This is an idler that guides the smooth back of a toothed belt round a right angle, beside a drive pulley on a fast carriage.

It runs on two bought ball bearings, 12 × 24 × 6, with a 20 mm spacer sleeve of 15 mm outside diameter between their inner rings. The bearings sit on a fixed pin. Measured from the plate that holds the pin, the first bearing starts at 4 mm and a guide rail passes at 40 mm. A notch edge lies 34 mm from the axis and, in another of the roller's places, a window's edge 32.4 mm. Belts are 25 or 32 mm wide; the belt maker allows no wheel under 60 mm on the back. The drive pulley beside it has cheeks that keep the belt on track.

Radial load reaches 1.5 kN and belt speed 1.5 m/s. Quantity: 1,800 a year, for a warm, slightly oily shop.

The belt fixes the diameter from below and the window from above, so I take the minimum, 60 mm. The length is 32 mm, the wider belt's width. It ends 36 mm from the plate and clears the rail by 4 mm.

The face is plain: the belt's back has no teeth, and the pulley's cheeks already steer it. At 1.5 m/s the roller turns at about 480 rpm, and it rides on a carriage that accelerates hard, so I turn it from aluminium bar. It weighs about 0.21 kg, where steel would weigh 0.6.

Each end has a seat 6 mm deep and 0.01 mm under the bearing's 24 mm, because the outer ring turns with the load passing round it and would creep if loose. The 20 mm bore between the seats leaves a shoulder for each outer ring and clears the sleeve. The shoulders stand 20 mm apart, the same as the sleeve. Half-millimetre chamfers lead the bearings in and spare the belt's edge.

The model, in FreeCAD:

```python
"""Roller. Origin: on its axis, in the end face toward the plate that holds the pin, 4 mm from that plate; +z points away from it."""

import FreeCAD as App
import Part
from FreeCAD import Vector

LEAD_IN = 0.5
BEARING_PRESS = 0.01
BEARING_D = 24
BEARING_W = 6
ROLLER_D = 60
ROLLER_L = 32
ROLLER_BORE = 20


def turned(corners):
    """Revolves a half section (radius, z) about the z axis."""
    points = [Vector(radius, 0, z) for radius, z in corners]
    face = Part.Face(Part.makePolygon(points + points[:1]))
    return face.revolve(Vector(0, 0, 0), Vector(0, 0, 1), 360)


def hub_section(span):
    """The bore of an idler, from z = span down to 0, with a bearing seat at each end."""
    seat, bore = (BEARING_D - BEARING_PRESS) / 2, ROLLER_BORE / 2
    return [(seat + LEAD_IN, span), (seat, span - LEAD_IN), (seat, span - BEARING_W), (bore, span - BEARING_W), (bore, BEARING_W),
            (seat, BEARING_W), (seat, LEAD_IN), (seat + LEAD_IN, 0)]


r = ROLLER_D / 2
roller = turned([(r - LEAD_IN, 0), (r, LEAD_IN), (r, ROLLER_L - LEAD_IN), (r - LEAD_IN, ROLLER_L)] + hub_section(ROLLER_L))

result = roller
Part.show(result)
```
